The wire spool of a welding robot turns on a plastic hub, and a spring presses that hub against a friction brake. The spring, its nut and the central stud stand still while the hub turns. This part passes the spring's force to the hub, and must keep the hub from dragging the nut loose.

Measured from the end face of the fixed spindle:

- Hub: a pocket 40 mm across, its floor at 2 mm, with a 30 mm hole in that floor, its edge chamfered 0.5 mm.
- Stud: M10, on the axis.
- Fixed pin: 4 mm, 11 mm off the axis, standing out to 8 mm.
- Spring: 16 mm outside, 2 mm wire, 60 to 135 N.
- Slow turning, in dust. 800 a year.

The part has to slide on the hub yet stay still on the stud, so it is a flat washer with a second hole for the pin. It is laser cut from S235 and zinc plated against rust.

At 39 mm across it turns freely in the 40 mm pocket and bears on a ring 4 mm wide round the chamfer of the floor's hole. The 10.5 mm bore clears the stud. The pin's hole is 4.4 mm, loose enough to drop over it.

At 135 N and a friction of 0.2, the hub drags it with about 0.47 N m, which is 43 N on the pin. That is nothing for a 3 mm edge. In bending, the spring presses on a 14 mm circle, 8.5 mm inside the seat: 26 N mm per mm of circle, or about 17 N/mm² in 3 mm of steel. The pin stands 3 mm past the washer, so it cannot slip off.

CAD program (FreeCAD, mm):

```python
"""Spool thrust washer. Z = 0 is its face on the hub's floor, 2 mm out from the spindle's end face, and Z runs outward."""

import FreeCAD as App
import Part
from FreeCAD import Vector

HUB_POCKET_D = 40
THRUST_T = 3
KEY_PIN_R = 11
KEY_PIN_D = 4

washer = Part.makeCylinder(HUB_POCKET_D / 2 - 0.5, THRUST_T)
bore = Part.makeCylinder(10.5 / 2, THRUST_T)
key_pin_hole = Part.makeCylinder((KEY_PIN_D + 0.4) / 2, THRUST_T, Vector(KEY_PIN_R, 0, 0))

result = washer.cut([bore, key_pin_hole])
Part.show(result)
```
